- Job: tie the two front guard posts of a mowing robot together, at two heights. One design serves both places.
- Datum: machine centre and ground.
- Posts: 35 mm square, with inner faces 682.5 mm either side of centre. Their tops are mitred, 561 mm up at the front and 540 mm at the rear; a guard arch of the same tube goes on from there, flush with the post's inner face.
- Lower place: axis 300.5 mm up. It passes through two side plates, outer faces 530 mm from centre, in openings 35.4 mm square with 4 mm corners. Two side rails rest on top of it at 318 mm.
- Upper place: it lies on a sheet hood whose top is 525 mm up.
- Load: a branch pushes a guard sideways; up to 1,000 N reaches one front post, at most 386 mm above the lower axis.
- Outdoors, with mud and washing.
- 300 a year.

The openings and the height of the rails call for a 35 mm square section, so the open choice is the wall. I take cold-formed S235 hollow section, 35 × 35 × 2 mm with 4 mm corners.

The worst place is the lower tube just outside a side plate. If it takes the whole moment there, it sees 1,000 N × 386 mm = 386 N m. Divided by a section modulus of 2,580 mm³, that is 150 MPa, under the 235 MPa yield.

The tube is sawn square at 1,365 mm, the distance between the posts' inner faces, so each end butts flat on a post, the upper tube's partly on the arch above the mitre, and can be welded all round. Posts and arches then close the ends against water. There are no holes or notches: the lower tube slides endwise through both plates before the posts go on, and the upper one simply lies on the hood. Both places therefore take the same piece.

The lower tube needs wider openings than 35.4 mm. EN 10219 lets a 35 mm side come out at 35.5 mm, which is 0.1 mm too big to enter, and lets each face bulge by another 0.5 mm, which makes 36.5 mm. So I ask the side plates' designer for openings 37 mm square, on the same centre and with the same 4 mm corners. That leaves 0.5 mm to spare at the limits, and a gap of 1 mm a side round a tube of true size, which the weld to the plate bridges. The tube itself stays 35 mm square, to suit the rails.

The part in CadQuery (millimetres):

```python
"""Cross tube, drawn along z from its left end, with its axis on the origin; on the machine it lies level, from side to side."""

import cadquery as cq

TUBE, TUBE_WALL, TUBE_R = 35, 2, 4
GUARD_X = 700
SPAN = 2 * GUARD_X - TUBE  # between the posts


def tube_section(w, h, wall, r):
    """Sketch: cold-formed hollow section, EN 10219."""
    inner = cq.Sketch().rect(w - 2 * wall, h - 2 * wall).vertices().fillet(r - wall).reset()
    return cq.Sketch().rect(w, h).vertices().fillet(r).reset().face(inner, mode="s")


length = SPAN
w = TUBE
h = TUBE
wall = TUBE_WALL
r = TUBE_R

result = cq.Workplane("XY").placeSketch(tube_section(w, h, wall, r)).extrude(length)
```
